In a pasta machine, a loose crank drives a roller through this part, which is also the roller's left journal. Three are fitted per machine, one of them only as a journal, so 150,000 are needed a year. Lengths are from the roller's end, outward positive.

- Sheeting roller: 25 mm diameter, with a hexagon seat 14.96 mm across flats and 8 mm deep.
- Ravioli rollers: a 15 mm hexagon hole in a 2 mm end wall, round a hexagon shaft 10 mm across flats that ends at 0 and must be gripped. The wall's outer face is at 0 too; round it a rim, 25.6 mm in inside diameter, runs out to 2 mm.
- Plastic bearings: 19.16 or 19.2 mm bore, flange face at 1.7 mm, the longer one ending at 9.5 mm.
- Crank: 10 mm rod, ending at 0.5 mm, with a 3 mm cross pin, 16 mm long, centred at 11 mm. It goes in and out by hand.
- Cover: inner face at 15.9 mm.
- Loads: 3.6 N·m, and 750 N on the bearing.
- Wet hands, flour; no plating to wear off.

The shape is hexagons and steps on one axis, which pressing and sintering gives without cutting. Stainless powder needs no plating where crank and bearing rub.

A 15 mm hexagon shank, 8 mm long, presses into the sheeting roller. Its own 9.98 mm hexagon bore presses onto the ravioli shaft. The shank's corners are rounded to 2.5 mm, which keeps its wall an even 2.5 mm.

Outside the roller comes a 25 mm collar, 1.5 mm thick, which runs 0.2 mm from the bearing's flange. In the ravioli rollers it lies within the rim, 0.3 mm clear all round. The 19 mm journal ends at 15 mm, 0.9 mm inside the cover.

The crank enters a 10.12 mm bore and its pin drops into a notch across the end. The notch starts at 9.5 mm, where the longer bearing ends, so it never cuts that running surface. It widens from 3.1 to 4.1 mm at the mouth to lead the pin in. Each side of the pin bears about 277 N. The round pin meets the notch's flat side only along a line 2.9 mm long, so the sintered steel, which yields at about 200 MPa, is dented there. At three times that pressure a strip 0.16 mm wide carries the load, and the dent is about 0.002 mm deep, which does no harm in a notch with nearly 0.2 mm of play on each side.

The model, in FreeCAD:

```python
"""Socket. Left journal of a driven roller. Where the cover has a hole, the crank enters its bore, and the crank's pin its notch."""

import math

import FreeCAD as App
import Part
from FreeCAD import Vector

JOURNAL_D = 19
COLLAR = 1.5
SHANK_AF = 15
SHANK_L = 8
SOCKET_L = 13.5
SOCKET_NOTCH = 5.5
SHEETING_D = 25
SHAFT_AF = 10
SHAFT_PRESS = 0.02
CRANK_D = 10
CRANK_PIN_D = 3


def hexagon(across_flats, z=0, rotation=30):
    radius = across_flats / 2 / math.cos(math.pi / 6)
    angles = [math.radians(rotation + 60 * i) for i in range(6)]
    points = [Vector(radius * math.cos(a), radius * math.sin(a), z) for a in angles]
    return Part.Face(Part.makePolygon(points + points[:1]))


def shank():
    """The hexagon that is pressed into a roller's end."""
    prism = hexagon(SHANK_AF, -SHANK_L).extrude(Vector(0, 0, SHANK_L))
    upright = [e for e in prism.Edges if e.BoundBox.ZLength > SHANK_L / 2]
    return prism.makeFillet(2.5, upright)


def shaft_bore(length):
    """A press fit on the ravioli rollers' shaft."""
    return hexagon(SHAFT_AF - SHAFT_PRESS, -length).extrude(Vector(0, 0, 2 * length))


CRANK_BORE = CRANK_D + 0.12

mouth, notch = COLLAR + SOCKET_L, CRANK_PIN_D / 2 + 0.05

crank_bore = Part.makeCylinder(CRANK_BORE / 2, mouth)
pin_notch = Part.Face(
    Part.makePolygon([
        Vector(-JOURNAL_D, -notch, mouth - SOCKET_NOTCH),
        Vector(-JOURNAL_D, notch, mouth - SOCKET_NOTCH),
        Vector(-JOURNAL_D, notch + 0.5, mouth),
        Vector(-JOURNAL_D, -notch - 0.5, mouth),
        Vector(-JOURNAL_D, -notch, mouth - SOCKET_NOTCH),
    ])
).extrude(Vector(2 * JOURNAL_D, 0, 0))

socket = (
    Part.makeCylinder(SHEETING_D / 2, COLLAR)
    .fuse(Part.makeCylinder(JOURNAL_D / 2, mouth))
    .fuse(shank())
    .removeSplitter()
    .cut(shaft_bore(mouth))
    .cut(crank_bore)
    .cut(pin_notch)
    .removeSplitter()
)

result = socket
Part.show(result)
```
